One end of a support bar hangs under the rear arm of a server's cable carrier, and must turn there as the arm swings through 70 degrees. This part hangs it. Datum is the underside of the arm's lower flange, which is 1.21 mm thick with a 2.6 mm hole and has 26 mm of free height above it. The bar's top lies 6.25 mm below the datum. Its sheet is 0.91 mm thick, with a 3.7 mm hole, and the bar is open underneath over a width of 8.4 mm. A loose plastic ring with a 3.7 mm bore fills the space between flange and bar. The hanging load is about 3 N. Production is 50,000 a year, and the joint is never taken apart.

A permanent joint that turns under 3 N needs no thread or bearing. A shoulder rivet is enough, cold-headed from C10C and zinc-plated.

It goes in from below, through bar and ring. The 3.5 mm shoulder is 7.36 mm long: 6.25 mm of space, 0.91 mm of bar and 0.2 mm of play. It seats against the flange, so staking the tail cannot clamp the bar. The 2.5 mm tail passes through the flange and is riveted to a 4 mm head, with the free height above for the tool.

The lower head carries the bar. At 7 mm it bears on a rim 1.65 mm wide round the 3.7 mm hole and still passes the bar's 8.4 mm opening. It is 1.1 mm thick and lies inside the bar's section, so it adds nothing to the height.

CAD program (FreeCAD, mm):

```python
"""Guide stud, drawn upside down and as riveted.

z = 0 is the outer face of the lower head, and the tail points to -z. The datum, the underside of the arm's flange, lies at z = -8.46.
Before riveting, the tail is a plain 2.5 mm pin about 3.6 mm long, which passes the flange's hole.
"""

import FreeCAD as App
import Part
from FreeCAD import Vector

T = 1.21
BAR_T = 0.91
END_PLAY = 0.2
SHOULDER_D, TENON_D, RIVET_HEAD, RIVET_HEAD_H = 3.5, 2.5, 6, 1.1
STAKE_D = 4
STAKE_H = 0.9
ARM_H = 28.5
BAR_TOP = -20.5
STUD_HEAD = 7


def shoulder_rivet(shoulder, sheet, head=RIVET_HEAD):
    """Steps of a rivet that is staked in one sheet and leaves the other free on its shoulder"""
    return [(head, RIVET_HEAD_H), (SHOULDER_D, shoulder), (TENON_D, sheet), (STAKE_D, STAKE_H)]


GLIDE_H = -BAR_TOP - ARM_H / 2
GUIDE_STUD = shoulder_rivet(GLIDE_H + BAR_T + END_PLAY, T, STUD_HEAD)
steps = GUIDE_STUD

cylinders = []
z = 0
for d, length in steps:
    cylinders.append(Part.makeCylinder(d / 2, length, Vector(0, 0, z), Vector(0, 0, -1)))
    z -= length

result = cylinders[0].multiFuse(cylinders[1:]).removeSplitter()
Part.show(result)
```
